Behind a sweeper's roller, litter is thrown up and back into a hopper, and this piece is the surface it passes over, between steel side plates 564 mm apart in a space under suction that must be airtight. Taking the ground below the parked roller's axis as datum, the 280 mm roller's axis is 172 mm up, or 199 mm up and 6 mm back at the top of its lift, the hopper's opening begins 526 mm back and 560 mm up, the steel wall under that opening's deck stands 480 mm back, and the hopper's roof is at 802 mm. A rubber flap is screwed to its lower end by four M5 screws, 160 mm apart and 72 mm up, and 200 are needed a year for wet grit, cans and leaves.

Litter must not catch on a joint, and air must not leak, so the whole surface is one sheet: 2 mm S235, laser cut, folded twice and welded all along both sides to the plates, and all along its rear edge to the deck round the hopper's opening.

It starts as an upright wall 154 mm behind the parked roller's axis, 14 mm clear of the bristles there and 8 mm at the top of the lift, from 60 to 255 mm above ground. From there it climbs at 51.5° to a rounded crest 480 mm back and about 661 mm up. Litter that falls short slides back to the roller even at a friction of 1.2, since tan 51.5° is 1.26.

Behind the crest it drops at 66° to the edge of the hopper's opening, so no shelf is left there for waste to lie on.

Four 7 mm holes at the foot take M5 rivet nuts for the flap. A thread cut in 2 mm sheet would have only two and a half turns.

CAD program (OpenSCAD, mm):

```openscad
// Chute floor. y runs back from a point 650 in front of the parked roller's axis, and z up from the ground.

$fn = 96;

CHUTE_X = 282;
SHEET = 2;
TUNNEL_Y = [492, 804];
TUNNEL_Z = [60, 255];
HOPPER_Y = [1130, 1448];
CREST_Z = 665;
BAG_DECK_Z = 560;
THROAT = [160, 1176, 1386];
FLAP = [560, 72, [-240, -80, 80, 240]];
NUT_HOLE = 7;
eps = 0.01;

function unit(v) = v / norm(v);
function left(v) = [-v.y, v.x];
function reversed(v) = [for (i = [len(v) - 1 : -1 : 0]) v[i]];

// Arc for a left turn at p from direction a to b, with outer radius r_out, at a depth d into the sheet.
function bend(p, a, b, r_out, d) =
    let (
        centre = p + (left(a) + left(b)) / (1 + a * b) * r_out,
        start = atan2(a.y, a.x),
        turn = acos(a * b),
        n = ceil($fn * turn / 360)
    )
    [for (i = [0 : n])
        let (s = start + turn * i / n)
        centre + (r_out - d) * [sin(s), -cos(s)]];

// One face of the sheet, at a depth d to the left of the path.
function face(path, r_out, d) =
    let (
        last = len(path) - 1,
        ways = [for (i = [0 : last - 1]) unit(path[i + 1] - path[i])]
    )
    [
        path[0] + left(ways[0]) * d,
        for (i = [1 : last - 1]) each bend(path[i], ways[i - 1], ways[i], r_out, d),
        path[last] + left(ways[last - 1]) * d
    ];

// Sheet that lies left of a left-turning path, bent at inside radius r, centred on x = 0.
module folded(path, t, width, r) {
    rotate([90, 0, 90])
        linear_extrude(width, center = true)
            polygon(concat(face(path, r + t, 0), reversed(face(path, r + t, t))));
}

difference() {
    folded([
        [THROAT[1], BAG_DECK_Z + 0.85],
        [HOPPER_Y[0], CREST_Z],
        [TUNNEL_Y[1], TUNNEL_Z[1]],
        [TUNNEL_Y[1], TUNNEL_Z[0]]
    ], SHEET, 2 * CHUTE_X, SHEET);

    for (x = FLAP[2])
        translate([x, TUNNEL_Y[1] - eps, FLAP[1]])
            rotate([-90, 0, 0])
                cylinder(d = NUT_HOLE, h = SHEET + 2 * eps);
}
```
